A wheel drive has two planetary stages in line, which share this fixed outer gear. It also forms part of the grease-tight casing. Datum: the mounting plate's face, with distances outward.

- Each stage has three planets of module 1, 24 teeth, 20° pressure angle and 10 mm width, centred 25.5 mm from the axis. They lie from −0.8 to 9.2 mm and from 16.9 to 26.9 mm.
- The bearing housing's face is at 27.4 mm. Plate and housing each have a centring recess 82 mm in diameter and 2 mm deep.
- Six M4 screws on a 90 mm circle run from the housing into the plate. Midway between two of them, each neighbour has a 4.1 mm hole for angular location.
- The turning wheel rim, 104 mm bore, surrounds the part from 22 mm outward.
- Peak reaction torque: 46 N·m.
- Make 600 a year.

The planets fix the tooth count: 2 × 25.5 + 24 = 75 at module 1. Since both stages use the same teeth, I run them through the full 30.8 mm length. A broach can then pass straight through.

42CrMo4 tube is heat-treated first, turned, and broached last, so no hardening distorts the teeth afterward. The second stage puts about 36 N·m on the ring: 36 / 0.0375 / 3 = 320 N on each planet's mesh, light for a 10 mm face.

Spigots of 81.9 mm diameter and 1.7 mm length centre the ring in both recesses without touching bottom. The 98 mm outside leaves 3 mm to the turning rim. The six 4.5 mm screw holes then keep 4 mm of metal to the tooth roots and 1.75 mm to the outside.

A tight dowel hole, 6 mm deep in each face, sets the ring's angle. The teeth are chamfered at their outer end to lead the planets in.

The model, in CadQuery:

```python
"""Ring gear. z runs outward, and the mounting plate's face, the datum, is at z = 10."""

import math
import cadquery as cq

ARM_T = 10
ARM_R = 49
MODULE = 1
PRESSURE = 20
BACKLASH = 0.06
SUN_TEETH = 27
PLANET_TEETH = 24
RING_TEETH = SUN_TEETH + 2 * PLANET_TEETH
GEAR_W = 10
GEAR_GAP = 0.2
WASHER_T = 1
SHIM_T = 0.3
CARRIER_T = 6
RING_SPIGOT, RING_SPIGOT_L, RING_RECESS, RING_PCD, RING_SCREWS = 82, 1.7, 2, 90, 6
RECESS_FLOOR, RING_Z = ARM_T - RING_RECESS, ARM_T - RING_SPIGOT_L
STAGE1_Z = RECESS_FLOOR + WASHER_T + GEAR_GAP
CARRIER_Z = STAGE1_Z + GEAR_W + GEAR_GAP + SHIM_T
STAGE2_Z = CARRIER_Z + CARRIER_T + WASHER_T + GEAR_GAP
OUTPUT_Z = STAGE2_Z + GEAR_W + GEAR_GAP + SHIM_T
RING_L = OUTPUT_Z + RING_SPIGOT_L - RING_Z
DOWEL_D = 4
DOWEL_L = 12
PIN_FIT = 0.02
SPIGOT_PLAY = 0.1
LEAD_IN = 0.5
CLEAR = {3: 3.4, 4: 4.5, 5: 5.5, 6: 6.6}
SIDES = (-1, 1)


def polar(radius, angle):
    return radius * math.cos(angle), radius * math.sin(angle)


RING_DOWEL_AT = (-RING_PCD / 2, 0)


def contour(steps, bore=False, lead=LEAD_IN):
    """The (radius, z) line of a stepped shaft or bore from (diameter, from, to) steps; edges that stand out get a lead-in."""
    line, way = [], -1 if bore else 1
    for k, (diameter, z0, z1) in enumerate(steps):
        r = diameter / 2
        first = lead and (k == 0 or way * (diameter - steps[k - 1][0]) > 2 * lead)
        last = lead and (k == len(steps) - 1 or way * (diameter - steps[k + 1][0]) > 2 * lead)
        line += [(r - way * lead, z0), (r, z0 + lead)] if first else [(r, z0)]
        line += [(r, z1 - lead), (r - way * lead, z1)] if last else [(r, z1)]
    return line


def tooth_angle(teeth, radius, backlash):
    """Half the angle that an involute tooth takes up at a radius."""
    pressure = math.radians(PRESSURE)
    roll = math.acos(min(1, teeth * MODULE / 2 * math.cos(pressure) / radius))
    return (math.pi * MODULE / 2 - backlash) / (teeth * MODULE) + math.tan(pressure) - pressure - math.tan(roll) + roll


def ring_teeth(addendum=1.25, dedendum=1.1, backlash=-BACKLASH, phase=0.5):
    """An involute outline with a tooth on +x, turned by phase pitches."""
    teeth = RING_TEETH
    root, tip, pitch = (teeth / 2 - dedendum) * MODULE, (teeth / 2 + addendum) * MODULE, 2 * math.pi / teeth
    radii = [root + (tip - root) * k / 4 for k in range(5)]
    foot = tooth_angle(teeth, root, backlash)
    outline = cq.Workplane("XY", origin=(0, 0, RING_Z)).moveTo(*polar(root, phase * pitch - foot))
    for middle in [(k + phase) * pitch for k in range(teeth)]:
        rise, fall = ([polar(r, middle + way * tooth_angle(teeth, r, backlash)) for r in radii] for way in SIDES)
        outline = (
            outline.spline(rise[1:], includeCurrent=True)
            .threePointArc(polar(tip, middle), fall[-1])
            .spline(fall[-2::-1], includeCurrent=True)
            .threePointArc(polar(root, middle + pitch / 2), polar(root, middle + pitch - foot))
        )
    return outline.close()


RING_TIP = (RING_TEETH - 2) * MODULE
RING_OUTSIDE = contour([(RING_SPIGOT - SPIGOT_PLAY, RING_Z, ARM_T), (2 * ARM_R, ARM_T, OUTPUT_Z), (RING_SPIGOT - SPIGOT_PLAY, OUTPUT_Z, RING_Z + RING_L)])
RING_INSIDE = [(RING_TIP / 2, RING_Z), *contour([(RING_TIP, RING_Z, RING_Z + RING_L)], bore=True, lead=1)[2:]]  # its teeth lead the planets in

screws = (
    cq.Workplane("XY", origin=(0, 0, RING_Z))
    .polarArray(RING_PCD / 2, 180 / RING_SCREWS, 360, RING_SCREWS)
    .circle(CLEAR[4] / 2)
    .extrude(RING_L)
)
dowels = (
    cq.Workplane("XY")
    .pushPoints([(*RING_DOWEL_AT, ARM_T), (*RING_DOWEL_AT, OUTPUT_Z)])
    .cylinder(DOWEL_L, (DOWEL_D - PIN_FIT) / 2)
)

ring = (
    cq.Workplane("XZ")
    .polyline([*RING_OUTSIDE, *RING_INSIDE[::-1]])
    .close()
    .revolve(360, (0, 0, 0), (0, 1, 0))
    .cut(ring_teeth().extrude(RING_L))
    .cut(screws)
    .cut(dowels)
)

result = ring
```
